- Carries the presser of a skiving machine over the work; 300 a year.
- Datum: presser axis where it meets the deck; x right, y back, z up, mm.
- Deck: three M8 screws from below, entering 12, and two 6 mm dowels, all on radius 25.5 about (135, 110). Screws at 90°, 210° and 330°; dowels at 30° and 150°.
- Presser bar: 21.96 diameter from z = 76 to 112, rising 9.
- Cap: 21.96 spigot, 12 long, seated at z = 172, held by an M5 set screw from behind at x = 0, z = 166.
- Bar's holder: 20 wide, z = 45 to 66, between 3 mm gibs set by M4 dog point screws, at y, z = −5, 62 and 6, 70 on the right, −5, 62 and 8, 62 on the left.
- Leaf spring, 11 wide, on the front at x = −6, z = 94.5, M5.
- Keep 90 clear above the deck between presser and column; total height at most 200.
- Load: 100 N upward on the presser axis. Workshop dust and oil.

The work needs a clear path, so the presser hangs on a curved arm 174 mm from its column. Movement at the presser matters more than strength. I choose grey iron, sand cast with a core. The moment is 100 × 174 = 17.4 N·m; a 62 mm round section with 8 mm walls sees about 1 MPa.

The core leaves through a 33 mm opening in the foot and through the head, so it is held at both ends. The hollow leaves about 4 mm of iron beside the M8 threads.

The head is 41 mm square. One 22 mm bore, reamed from the top, guides the bar and takes the cap's spigot, so both share an axis. Below it a 26.3 mm slot leaves 7.35 mm jaws, tapped M4 for the gib screws. An M4 hole in front reaches the bore for oil. Foot, head top, jaws and bore are machined; the rest is painted.

The part in FreeCAD (millimetres):

```python
"""Arm. The brief's datum lies at (0, 15, 150) here; the axes point the same way."""

from math import cos, pi, sin
import FreeCAD as App
import Part
from FreeCAD import Vector

X, Y, Z = Vector(1, 0, 0), Vector(0, 1, 0), Vector(0, 0, 1)
PITCH = {3: 0.5, 4: 0.7, 5: 0.8, 6: 1, 8: 1.25, 10: 1.5}
DECK = 150
HEAD_Y, HEAD_Z, HEAD_W, HEAD_TOP_W, HEAD_WAIST = 15, (205, 322), 41, 38, 262
COLUMN = (135, 125)
ARM_WAY = Vector(COLUMN[0], COLUMN[1] - HEAD_Y, 0).normalize()
ARM_SPAN = Vector(COLUMN[0], COLUMN[1] - HEAD_Y, 0).Length
ARM_ROWS = [(2, 273, 28, 50), (40, 277, 45, 52), (80, 282.5, 54, 56), (114, 285, 59, 60), (143, 273.5, 62, 62), (162, 252, 64, 64),  # along, height, width, depth
            (171.5, 222, 66, 66), (ARM_SPAN, 186, 68, 68), (ARM_SPAN, DECK + 2, 70, 70)]
ARM_FOOT = (3.5, 41, 38)  # shift along the arm, half axes
ARM_WALL, ARM_SCREW_R = 8, 25.5
ARM_SCREWS = [(COLUMN[0] + ARM_SCREW_R * cos(a), COLUMN[1] + ARM_SCREW_R * sin(a)) for a in (pi / 2, pi * 7 / 6, -pi / 6)]
ARM_DOWELS = [(COLUMN[0] + ARM_SCREW_R * cos(a), COLUMN[1] + ARM_SCREW_R * sin(a)) for a in (pi / 6, pi * 5 / 6)]
HEAD_FRONT, HEAD_BORE, JAW_TOP, HOLDER_X, GIB_T = HEAD_Y - HEAD_W / 2, 22, 226, 10, 3
GIB_SCREWS = [(HEAD_Y - 5, 212), (HEAD_Y + 6, 220)]
LEFT_GIB_SCREWS, JAW_X = [GIB_SCREWS[0], (HEAD_Y + 8, 212)], HOLDER_X + GIB_T + 0.15  # the screws set the gibs off the jaws
CAP_SPIGOT = 12
LEAF_X = -6
LEAF_SCREW_Z = 244.5
OIL_SCREW = (-1, 257)


def rod(point, axis, d, length):
    return Part.makeCylinder(d / 2, length, Vector(*point), axis)


def drill(body, holes):
    """Cuts the holes. A tapped one has three pitches of core hole under its thread."""
    for kind, at, axis, d, depth in holes:
        body = body.cut(rod(at, axis, d, depth))
        if kind == "tap":
            pitch = PITCH[d]
            body = body.cut(rod(at, axis, d - pitch, depth + 3 * pitch))
    return body


ARM_HOLES = [  # kind (tap or ream), at, axis, d, depth
    *[("tap", (*p, DECK), Z, 8, 15) for p in ARM_SCREWS], *[("ream", (*p, DECK), Z, 6, 13) for p in ARM_DOWELS],
    ("ream", (0, HEAD_Y, HEAD_Z[1]), Z * -1, HEAD_BORE, HEAD_Z[1] - JAW_TOP + 2),
    ("tap", (LEAF_X, HEAD_FRONT, LEAF_SCREW_Z), Y, 5, 6.5), ("tap", (OIL_SCREW[0], HEAD_FRONT, OIL_SCREW[1]), Y, 4, 11),
    ("tap", (0, HEAD_Y + HEAD_W / 2, HEAD_Z[1] - CAP_SPIGOT / 2), Y * -1, 5, 12),
    *[("tap", (s * HEAD_W / 2, *p), X * -s, 4, 9) for s, places in ((1, GIB_SCREWS), (-1, LEFT_GIB_SCREWS)) for p in places]]


def ellipse(x_radius, y_radius, center, normal, x_way):
    """An ellipse that starts at the end of its longer axis."""
    if y_radius > x_radius:
        x_radius, y_radius, x_way = y_radius, x_radius, normal.cross(x_way)
    edge = Part.Ellipse(Vector(0, 0, 0), x_radius, y_radius).toShape()
    edge.Placement = App.Placement(center, App.Rotation(x_way, normal.cross(x_way), normal, "ZXY"))
    return Part.Wire(edge)


def rounded_square(width, radius, center):
    half = width / 2
    flat = half - radius
    edges = []
    for angle in (0, 90, 180, 270):
        turn = App.Rotation(Z, angle)
        start = center + turn.multVec(Vector(half, -flat, 0))
        end = center + turn.multVec(Vector(half, flat, 0))
        corner = center + turn.multVec(Vector(flat, flat, 0))
        edges.append(Part.LineSegment(start, end).toShape())
        edges.append(Part.makeCircle(radius, corner, Z, angle, angle + 90))
    return Part.Wire(edges)


def parameter_at(curve, share):
    """The parameter at a share of the curve's length."""
    return curve.parameterAtDistance(share * curve.length(), curve.FirstParameter)


def arm_tube(wall=0):
    """The bend of the arm, or the room in it."""
    points = [ARM_WAY * u + Vector(0, HEAD_Y, z) for u, z, _, _ in ARM_ROWS]
    spine = Part.BSplineCurve()
    spine.interpolate(Points=points, InitialTangent=ARM_WAY + Z * 0.09, FinalTangent=Z * -1)
    spine_edge = spine.toShape()
    # the spine has a knot at each of its points
    shares = [spine.length(spine.FirstParameter, knot) / spine.length() for knot in spine.getKnots()]
    sizes = Part.BSplineCurve()
    sizes.interpolate(Points=[Vector(9000 * share, *row[2:]) for share, row in zip(shares, ARM_ROWS)])
    sections = []
    for t in (k / 15 for k in range(16)):
        row = sizes.value(parameter_at(sizes, t))
        size = [min(s - 2 * wall, 20 + 70 * t, 34 + 110 * (1 - t) ** 2) if wall else s for s in (row.y, row.z)]
        u = parameter_at(spine, t)
        sections.append(ellipse(max(size[0], 14) / 2, size[1] / 2, spine.value(u), spine_edge.tangentAt(u), Z.cross(ARM_WAY)))
    return Part.makeLoft(sections, True, False, False, 8)


def arm_outside():
    head = Part.makeLoft([
        rounded_square(width, 10, Vector(0, HEAD_Y, z))
        for z, width in ((HEAD_Z[0], HEAD_W), (HEAD_WAIST, HEAD_W), (HEAD_Z[1], HEAD_TOP_W))
    ], True, True)
    corner = [(HEAD_FRONT - 1, 241), (HEAD_FRONT - 1, 201), (HEAD_FRONT + 9, 201), (HEAD_FRONT - 1, 241)]
    wedge = Part.Face(Part.makePolygon([Vector(-HEAD_W, y, z) for y, z in corner]))
    head = head.cut(wedge.extrude(X * (2 * HEAD_W)))

    # round the corner where the tube leaves the head
    tube = arm_tube()
    old_edges = Part.makeCompound(head.Edges + tube.Edges)
    body = head.fuse(tube)
    new_edges = []
    for e in body.Edges:
        if isinstance(e.Curve, Part.BSplineCurve):
            middle = Part.Vertex(e.valueAt((e.FirstParameter + e.LastParameter) / 2))
            if old_edges.distToShape(middle)[0] > 0.01:
                new_edges.append(e)
    body = body.makeFillet(6, new_edges)

    foot = [
        ellipse(*radii, Vector(*COLUMN, z) + ARM_WAY * shift, Z, ARM_WAY)
        for z, shift, *radii in ((DECK, *ARM_FOOT), (DECK + 1.5, *ARM_FOOT), (DECK + 9, 0, 33, 33.5))
    ]
    return body.fuse(Part.makeLoft(foot, True, True))


def arm_room():
    """The cored hollow, open at the foot and through the top of the head."""
    room = arm_tube(ARM_WALL)
    room = room.fuse(rod((*COLUMN, DECK - 25), Z, 33, 30))
    return room.fuse(rod((0, HEAD_Y, ARM_ROWS[0][1] - 9), Z, 19, 80))


arm = arm_outside().cut(arm_room())
arm = arm.cut(Part.makeBox(2 * JAW_X, 2 * HEAD_W, JAW_TOP - DECK, Vector(-JAW_X, HEAD_Y - HEAD_W, DECK)))
arm = drill(arm, ARM_HOLES)

result = arm.removeSplitter()
Part.show(result)
```
